- A housing behind the finger slot of a battery drawer. It guides the drawer's latch bolt and keeps fingers away from the battery.
- Datum: the slot's middle, on the rear face of the drawer's front. The slot is 76 × 18.
- Bolt: 84 wide, from 23 below to 39 above, 22 thick. A beak 30 wide rises from it and must pass out at the top. It is pressed down 7.5 by the fingers and returned by a spring under it.
- Fixing: M3 screws from behind into the pull, 46 to each side.
- Battery: 6 kg, 26 behind the datum; it may slide against this part when the drawer is stopped hard.
- Drawer floor 36.8 below; fixed frame 53 above.
- Made 200 times a year.

The bolt needs a straight guide, a stop at each end and a closed back, all within 26 mm. One block milled from 6061-T6 plate gives all of them in a single pocket, open to the front.

The pocket is 84.6 wide and 22.6 deep, 0.3 more than the bolt on each side. Its floor lies 30.5 below the middle, so the bolt stops there after 7.5; its upper edge, at 39, stops the bolt on the way back. A channel 30.6 wide carries on through the top for the beak.

Outside, the block is 106 × 83 × 25. That leaves a 2.4 mm back for the battery to lean on, 1 mm short of the battery at rest, and side walls of 10.7 for the screws. Their heads are sunk 3 deep into the back, so the battery meets a flat face. The pocket's corners keep a 3.5 radius, which an ordinary cutter leaves. Clear anodising gives the bolt a hard surface to slide on.

CAD program (CadQuery, mm):

```python
"""Pull cup. Closes the pull from behind and guides the latch bolt; the battery stands 1 mm behind its back.
The origin is the datum; y points up, and z out through the slot."""

import cadquery as cq

CLEAR = {2.5: 2.9, 3: 3.4, 4: 4.5, 5: 5.5, 6: 6.6, 8: 9}
SIDES = (-1, 1)
PULL_SCREW = 46
PULL_CORNER = 3.5
CUP_W, CUP_T, CUP_BOTTOM, CUP_TOP, CUP_CBORE = 106, 25, -34, 49, (6, 3)
BOLT_W, BOLT_T, BOLT_BOTTOM, BOLT_TOP, BOLT_PLAY, BOLT_TRAVEL = 84, 22, -23, 39, 0.3, 7.5
BEAK_W = 30
CUP_FLOOR, BOLT_BACK = BOLT_BOTTOM - BOLT_TRAVEL, BOLT_T + BOLT_PLAY


def block(w, h, z0, z1, y=0):
    """A block standing on y, centred on x."""
    return cq.Workplane("XY", origin=(0, y, z0)).box(w, h, z1 - z0, centered=(True, False, False))


pocket = (
    block(BOLT_W + 2 * BOLT_PLAY, BOLT_TOP - CUP_FLOOR, -BOLT_BACK - BOLT_PLAY, 0, CUP_FLOOR)
    .edges("|Z")
    .fillet(PULL_CORNER)
)
beak = block(BEAK_W + 2 * BOLT_PLAY, CUP_TOP, -BOLT_BACK - BOLT_PLAY, 0)

result = (
    block(CUP_W, CUP_TOP - CUP_BOTTOM, -CUP_T, 0, CUP_BOTTOM)
    .cut(pocket.union(beak))
    .faces("<Z")
    .workplane(origin=(0, 0, 0))
    .pushPoints([(side * PULL_SCREW, 0) for side in SIDES])
    .cboreHole(CLEAR[3], *CUP_CBORE)
)
```
